This is the base and work surface of a desktop marking machine; 300 are needed a year. Measured from the middle of its top, x right and y back, a column stands on it with M8 threads at x ±44.5, y 98 and 121.5, M4 threads at x ±47, y 160.5, and 5 mm dowels at x ±22.5, y 121.5. Two adjustable fences are held by M5 screws at (-81, 37), (-5, 37), (-133, -48) and (-133, -8), with a second place for the last two 20 mm to the right. Four rubber feet, 36 mm across and 20 mm high, are held by M6 screws that enter 6 mm from below, and the work face above them must stay whole. It carries parts of 30 kg within a bench space of 460 x 420 mm.

A flat plate does the whole job, so I laser-cut it from S235, then drill, tap and paint it. It is 415 x 340 mm, with the feet at ±174 and ±140 mm.

The blind foot threads set the thickness. They are drilled 9 mm deep and the drill's point adds 0.9 mm. A 12 mm plate keeps 2.1 mm over them, while 10 mm would leave almost nothing. At 12 mm, a 300 N part in the middle bends the plate about 0.03 mm over the 348 mm between feet.

The column's screws pass up through plain holes, and their heads fit in the 20 mm under the plate. The dowel holes have 0.07 mm of play, which a coat of paint would fill, so they and the threads are plugged before painting. The six fence holes are tapped right through. Both faces have a 0.5 mm chamfer round the edge.

CAD program (OpenSCAD, mm):

```openscad
// Table. Origin: the middle of its underside, 12 mm below the work face; x right, y back, z up.

$fn = 96;
EPS = 0.01;

PITCH = 1.0;  // M6
CLEAR_M4 = 4.5;
CLEAR_M8 = 9.0;
DRILL_POINT = 140;
SLIP = 0.07;

function corners(x, y) = [for (i = [-1, 1], j = [-1, 1]) [i * x, j * y]];

TABLE_W = 415;
TABLE_T = 12;
TABLE_R = 2;
TABLE_EDGE = 0.5;
TABLE_D = 340;  // depth
FOOT_THREAD = 7.5;
FOOT_CORE = FOOT_THREAD + 1.5 * PITCH;  // depth of the full diameter; the drill's point stays well under the work face
FEET = corners(174, 140);
REAR_FENCE_AT = [-43, 37];
REAR_FENCE_SLOTS = [[-38, 0], [38, 0]];
SIDE_FENCE_AT = [-133, -28];
SIDE_FENCE_SLOTS = [[0, -20], [0, 20]];
SIDE_FENCE_STEP = 20;  // to the right, to the side fence's second pair of holes
REAR_FENCE_SCREWS = [for (p = REAR_FENCE_SLOTS) REAR_FENCE_AT + p];
SIDE_FENCE_SCREWS = [for (p = SIDE_FENCE_SLOTS) SIDE_FENCE_AT + p];
FENCE_HOLES = concat(
    REAR_FENCE_SCREWS,
    SIDE_FENCE_SCREWS,
    [for (p = SIDE_FENCE_SCREWS) p + [SIDE_FENCE_STEP, 0]]
);
COLUMN_Y = 128;
PORT_X = 44.5;
PORT_Y = [-30, -6.5];
PORTS = [for (side = [-1, 1], y = PORT_Y) [side * PORT_X, y]];
PIN_D = 5;
PIN_X = 22.5;
PINS = [[-PIN_X, PORT_Y[1]], [PIN_X, PORT_Y[1]]];
COVER_PORTS = [[-47, 32.5], [47, 32.5]];

// Holes up from the underside; a blind one ends in the drill's point.
module drill(points, d, depth, blind = false) {
    tip = blind ? d / 2 / tan(DRILL_POINT / 2) : 0;
    for (p = points)
        translate(p)
            rotate_extrude()
                polygon([[0, -EPS], [d / 2, -EPS], [d / 2, depth], [0, depth + tip]]);
}

module table_blank() {
    hull()
        for (p = corners(TABLE_W / 2 - TABLE_R, TABLE_D / 2 - TABLE_R))
            translate(p) {
                cylinder(r = TABLE_R - TABLE_EDGE, h = TABLE_T);
                translate([0, 0, TABLE_EDGE])
                    cylinder(r = TABLE_R, h = TABLE_T - 2 * TABLE_EDGE);
            }
}

module table() {
    difference() {
        table_blank();
        drill(FEET, 6 - PITCH, FOOT_CORE, blind = true);
        drill(FEET, 6, FOOT_THREAD);
        drill(FENCE_HOLES, 5, TABLE_T + EPS);
        translate([0, COLUMN_Y, 0]) {
            drill(PORTS, CLEAR_M8, TABLE_T + EPS);
            drill(COVER_PORTS, CLEAR_M4, TABLE_T + EPS);
            drill(PINS, PIN_D + SLIP, TABLE_T + EPS);
        }
    }
}

table();
```
